Four of these pull an air cylinder together from behind, through its mounting plate. All depths are from that plate's rear face, which bolts flat to a machine.

- Tie rod: No. 10-32 UNF, its end 5.9 mm deep. Tension 1.6 kN.
- Plate: a seat 7.9 mm across and 4.7 mm deep, then a 6.7 mm hole to its front face at 7.9 mm.
- Cap in front of the plate: the 6.7 mm hole goes on to a floor at 15.4 mm.
- The nut must also keep plate and cap in line, since nothing else does.
- It may not stand out of the rear face.
- Tightened to 1.5 N m with a 3/16 inch hexagon key.
- 4,000 a year.

One turned piece can be both nut and dowel. The head is 7.7 mm across and 4.4 mm high, so it lies 0.3 mm below the plate's face. Under it a 6.5 mm sleeve runs 9.6 mm on, through the plate and 6.4 mm into the cap. With 0.2 mm of play in both holes it lines them up, and it stops 1.1 mm short of the floor, so the head always seats first.

The rod engages over 8.4 mm, about ten turns. The sleeve hangs in tension below the head: 1.6 kN over the 15 mm² between 6.5 and 4.8 mm is about 105 MPa, easy for free-cutting steel.

The key socket is broached 3 mm deep, with 1 mm more drilled for the chips. Its corners leave about 1.1 mm of wall in the head. Zinc plating keeps rust off.

The part in CadQuery (millimetres):

```python
"""Sleeve nut. The head bears on z = 0, 4.7 mm in from the plate's rear face, and z runs toward the cap;
the sleeve locates the plate on the cap."""

from math import cos, radians, tan
import cadquery as cq

EDGE = 0.3  # broken outer edges
DRILL_POINT = 118
TIE_D = 4.8
NUT_HEAD_D, NUT_HEAD_H, NUT_D, NUT_L = 7.7, 4.4, 6.5, 14
KEY_AF, NUT_KEY_DEPTH = 4.8, 3  # socket for a 3/16 inch key
KEY_OVER, CHIP_ROOM = 0.1, 1  # by which a broach's pilot hole is wider and deeper


def point_depth(d):
    """Length of a drill's point."""
    return d / 2 / tan(radians(DRILL_POINT / 2))


def drilled(z, d, depth):
    """A blind drilled hole with its point, going up from z."""
    return (
        cq.Workplane("XZ")
        .polyline([(0, z), (d / 2, z), (d / 2, z + depth), (0, z + depth + point_depth(d))])
        .close()
        .revolve(360, (0, 0), (0, 1))
    )


def broached(z, across, depth):
    """A hexagon socket, going up from z."""
    return cq.Workplane("XY", origin=(0, 0, z)).polygon(6, across / cos(radians(30))).extrude(depth)


end = NUT_L - NUT_HEAD_H
nut = (
    cq.Workplane("XY", origin=(0, 0, -NUT_HEAD_H))
    .circle(NUT_HEAD_D / 2)
    .extrude(NUT_HEAD_H)
    .union(cq.Workplane("XY").circle(NUT_D / 2).extrude(end))
    .faces("<Z or >Z")
    .edges()
    .chamfer(EDGE)
    .faces(">Z")
    .workplane(origin=(0, 0, end))
    .hole(TIE_D)
    .cut(drilled(-NUT_HEAD_H, KEY_AF + KEY_OVER, NUT_KEY_DEPTH + CHIP_ROOM))
    .cut(broached(-NUT_HEAD_H, KEY_AF, NUT_KEY_DEPTH))
)

result = nut
```
